This is the port half of the cover over a survey drone's rear engine bay, 60 a year, and it must come off sideways while propeller and tail stay on. With x aft from the nose, y to starboard and z up from the ground, it continues a pod 198 mm wide and z 216 to 455 high at x 1110, with an air scoop on top, meets the other half at y 0, and is held by the M3 screws of a vent panel ahead of it, which leaves 2.5 mm for a tab between itself and its posts at (1102, -90.5, 339) and (1102, -82, 269). It ends ahead of a 68 mm hub flange at x 1308 on the axis z 397, which moves 2.8 mm in a hard landing; it seats a thin air baffle at x 1158, lets the cooling air and an exhaust stub out near x 1260 at the belly, and lives with a 40 mm silencer at up to 300 °C, centred at x 1203, z 276.

At 60 a year a mould would not pay for a shape with a scoop, inner lugs and a ledge, so I sinter it in PA12 with 1.5 mm walls and everything built in. The split on the centre line lets it leave sideways.

Two tabs, 2.5 mm thick, reach forward onto the posts. Three lugs along the seam take melted-in M3 inserts, and the screws come from the other half. A ledge at x 1158 backs the baffle.

The hub opening is 75 mm across. That leaves 3.5 mm round the flange, and 0.7 mm when the flange has moved its 2.8 mm.

Air leaves this half by two 10 × 44 mm slots under the hub and two 10 × 60 mm slots in the belly. Half of the 60 × 40 mm opening round the exhaust stub is in this piece too. The belly lies about 26 mm under the silencer's underside at the centre line, and its temperature in a long ground run still has to be tested.

CAD program (CadQuery, mm):

```python
"""Left cowl. It is built in the aircraft's axes, and at the end turned 30 degrees about z for the printer."""

import math
import cadquery as cq

BOND = 0.15  # half the open gap between this cover and the pod ahead of it
POD_WALL, POD_STATIONS = 1.5, 56
POD = [(x, -half, half, low, high, above, below, mid) for x, half, low, high, above, below, mid in [
    (3, 11, 244, 266, 2, 2, 255), (15, 26, 231, 283, 2, 2.1, 255), (40, 45, 215, 309, 2, 2.2, 258),
    (80, 64, 202, 340, 2.1, 2.4, 264), (140, 83, 195, 375, 2.2, 2.6, 274), (220, 98, 193, 406, 2.3, 2.8, 286),
    (320, 108, 195, 426, 2.4, 2.9, 294), (450, 110, 199, 436, 2.6, 3, 297), (580, 110, 202, 442, 2.9, 3, 299),
    (750, 110, 206, 450, 3.2, 3, 312), (930, 109, 210, 454, 3.2, 3, 316), (1030, 105, 213, 455, 3, 3, 320),
    (1110, 99, 216, 455, 2.8, 2.8, 322), (1200, 81, 228, 451, 2.6, 2.6, 326), (1270, 58, 257, 443, 2.7, 2.5, 336),
    (1314, 42, 294, 438, 3, 2.5, 350)]]
AXIS_Z = 397  # of propeller, boom and tailplane
SHOULDER = [(x, -y - r, -y + r, AXIS_Z - r, AXIS_Z + r, 2, 2, AXIS_Z) for x, y, r in [
    (950, 94, 3), (1000, 91, 13), (1060, 83, 19), (1110, 77, 21), (1200, 60, 23), (1270, 38, 25), (1320, 17, 27)]]
SCOOP = [(x, -half, half, 420, high, 3.5, 2, 440) for x, half, high in [
    (1052, 40, 474), (1120, 42, 479), (1190, 37, 478), (1250, 27, 464), (1300, 12, 436)]]
COWL_X = 1110
COWL_END = 1307
SEAM_SCREWS = [(1120, 222), (1301, 298), (1172, 473.5)]
HUB_GAP = 3.5  # round the hub's flange, which moves with the boom
BAFFLE_X = 1158
BAFFLE_LEDGE = 8
THICK_PLY = 9
FIREWALL_X = 1056
POST_REACH = 37
COWL_TAB = 2.5
COWL_POSTS = [(FIREWALL_X + THICK_PLY + POST_REACH, y, z) for y, z in ((90.5, 339), (82, 269))]
FLANGE_D = 68


def section(x, y0, y1, z0, z1, above, below, mid):
    """The outline across X at x. Fullness 2 is an ellipse, 6 nearly square."""
    y, half, edges = (y0 + y1) / 2, (y1 - y0) / 2, []
    for high, power in ((z1 - mid, above), (z0 - mid, below)):
        turns = [k * math.pi / 400 for k in range(401)]
        fine = [cq.Vector(x, y + half * math.copysign(abs(math.cos(t)) ** (2 / power), math.cos(t)),
                          mid + high * (math.sin(t) ** (2 / power) if 0 < k < 400 else 0)) for k, t in enumerate(turns)]
        run = [0]
        for a, b in zip(fine, fine[1:]):
            run.append(run[-1] + (b - a).Length)
        points = [fine[0]]
        for k in range(1, 12):
            s = run[-1] * k / 12
            i = sum(r <= s for r in run) - 1
            points.append(fine[i] + (fine[i + 1] - fine[i]) * ((s - run[i]) / (run[i + 1] - run[i])))
        points.append(fine[-1])
        ways = [cq.Vector(0, 0, way * math.copysign(run[-1] / 12, high)) for way in (1, -1)]
        edges.append(cq.Edge.makeSpline(points, tangents=ways, parameters=list(range(13)), scale=False))
    return cq.Wire.assembleEdges(edges)


def even(rows, count, wall=0):
    """Rows at even steps on curves through the given ones that never overshoot them; with wall, those of the room inside."""
    steps = [math.hypot(b[0] - a[0], max(abs(v - u) for u, v in zip(a[1:5], b[1:5]))) for a, b in zip(rows, rows[1:])]
    rates = [[(v - u) / h for u, v in zip(a, b)] for a, b, h in zip(rows, rows[1:], steps)]
    slopes = [rates[0], *([2 * p * q / (p + q) if p * q > 0 else 0 for p, q in zip(a, b)] for a, b in zip(rates, rates[1:])), rates[-1]]
    out = []
    for i in range(count):
        s, k = i * sum(steps) / (count - 1), 0
        while k < len(steps) - 1 and s > steps[k]:
            s, k = s - steps[k], k + 1
        t, h = s / steps[k], steps[k]
        ends = list(zip(rows[k], rows[k + 1], slopes[k], slopes[k + 1]))
        row = [(1 + 2 * t) * (1 - t) ** 2 * a + t * (1 - t) ** 2 * h * p + t * t * (3 - 2 * t) * b + t * t * (t - 1) * h * q for a, b, p, q in ends]
        rate = [6 * t * (1 - t) * (b - a) / h + (1 - t) * (1 - 3 * t) * p + t * (3 * t - 2) * q for a, b, p, q in ends]
        for j in range(1, 5):
            row[j] += wall * math.hypot(1, rate[j] / rate[0]) * (1 if j % 2 else -1)
        out.append(row)
    return out


def body(rows, count, wall=0):
    """A smooth solid along X through the rows; with wall, the room inside it."""
    return cq.Solid.makeLoft([section(*row) for row in even(rows, count, wall)])


def pod_row(x, wall):
    rows = even(POD, 700, wall)
    k = sum(row[0] <= x for row in rows)
    return between(rows[k - 1], rows[k], (x - rows[k - 1][0]) / (rows[k][0] - rows[k - 1][0]))


def block(x0, x1, y0, y1, z0, z1):
    return cq.Solid.makeBox(x1 - x0, y1 - y0, z1 - z0, cq.Vector(x0, y0, z0))


def rod(d, start, end):
    way = cq.Vector(*end) - cq.Vector(*start)
    return cq.Solid.makeCylinder(d / 2, way.Length, cq.Vector(*start), way)


def between(a, b, share):
    return tuple(u + (v - u) * share for u, v in zip(a, b))


def slice_of(solid, x0, x1):
    return solid.intersect(block(x0, x1, -130, 130, 200, 500))


def engine_cover(x0, x1):
    """A length of the pod with its left shoulder and the scoop, and the rooms inside them."""
    outside = [slice_of(solid, x0, x1) for solid in (body(POD, POD_STATIONS), body(SHOULDER, 12), body(SCOOP, 12))]
    back = min(x1 + 5, COWL_END - 2)
    inside = [slice_of(body(POD, POD_STATIONS, POD_WALL), x0 - 5, back),
              slice_of(body(SHOULDER[1:], 12, POD_WALL), 1068, back),
              slice_of(body(SCOOP, 12, POD_WALL), 1072, 1270)]
    return outside, inside


outside, inside = engine_cover(COWL_X + BOND, COWL_END)
pod_middle = body(POD, POD_STATIONS, POD_WALL / 2)  # halfway through the wall
scoop_middle = body(SCOOP, 12, POD_WALL / 2)
root = slice_of(pod_middle, COWL_X + 1, COWL_X + 9)
opening = cq.Solid.extrudeLinear(section(*pod_row(BAFFLE_X - 1, BAFFLE_LEDGE)), [], cq.Vector(4, 0, 0))
ledge = block(BAFFLE_X, BAFFLE_X + POD_WALL, -130, 130, 200, 500).cut(opening)

lugs, holes = [], []
for x, y, z in COWL_POSTS:  # tabs between the vent panel and its posts
    lugs.append(block(x - 6, COWL_X + 3, -y - COWL_TAB, -y, z - 5, z + 5))
    lugs.append(block(COWL_X, COWL_X + 8, -110, -y, z - 5, z + 5).intersect(root))
    holes.append(rod(3.4, (x, -y + 1, z), (x, -y - COWL_TAB - 1, z)))
for x, z in SEAM_SCREWS:
    lugs.append(rod(10, (x, -7, z), (x, 7, z)).intersect(scoop_middle if z > AXIS_Z else pod_middle))
    holes.append(rod(4, (x, -8, z), (x, 8, z)))

cowl = cq.Workplane(obj=outside[0])
for solid in outside[1:]:
    cowl = cowl.union(solid)
for solid in inside:
    cowl = cowl.cut(solid.cut(ledge))
for lug in lugs:
    cowl = cowl.union(lug)
for hole in holes:
    cowl = cowl.cut(hole)
cowl = cowl.cut(rod(FLANGE_D + 2 * HUB_GAP, (COWL_END - 4, 0, AXIS_Z), (COWL_END + 1, 0, AXIS_Z)))

# cooling air leaves under the hub
cowl = cowl.cut(
    cq.Workplane("YZ", origin=(COWL_END - 4, 0, 330)).rarray(13, 1, 4, 1).slot2D(44, 10, 90).extrude(5)
)
# and by the belly, behind the baffle
cowl = cowl.cut(
    cq.Workplane("XY", origin=(1195, 0, 215)).rarray(1, 18, 1, 4).slot2D(60, 10).extrude(68)
)
# the exhaust stub stands clear in the outflow
cowl = cowl.cut(
    cq.Workplane("XY", origin=(1260, 0, 215)).rect(60, 40).extrude(68).edges("|Z").fillet(14)
)
for x, z in ((1180, 393), (1204, 403)):  # breather holes
    cowl = cowl.cut(rod(6, (x, -100, z), (x, -55, z)))

# It parts on the centre line, so that each half comes off sideways with propeller and tail in place.
part = cowl.intersect(block(1000, 1400, -130, 0, 200, 500))

# a cowl half stands across the corners of the printer
result = part.rotate((0, 0, 0), (0, 0, 1), 30)
```
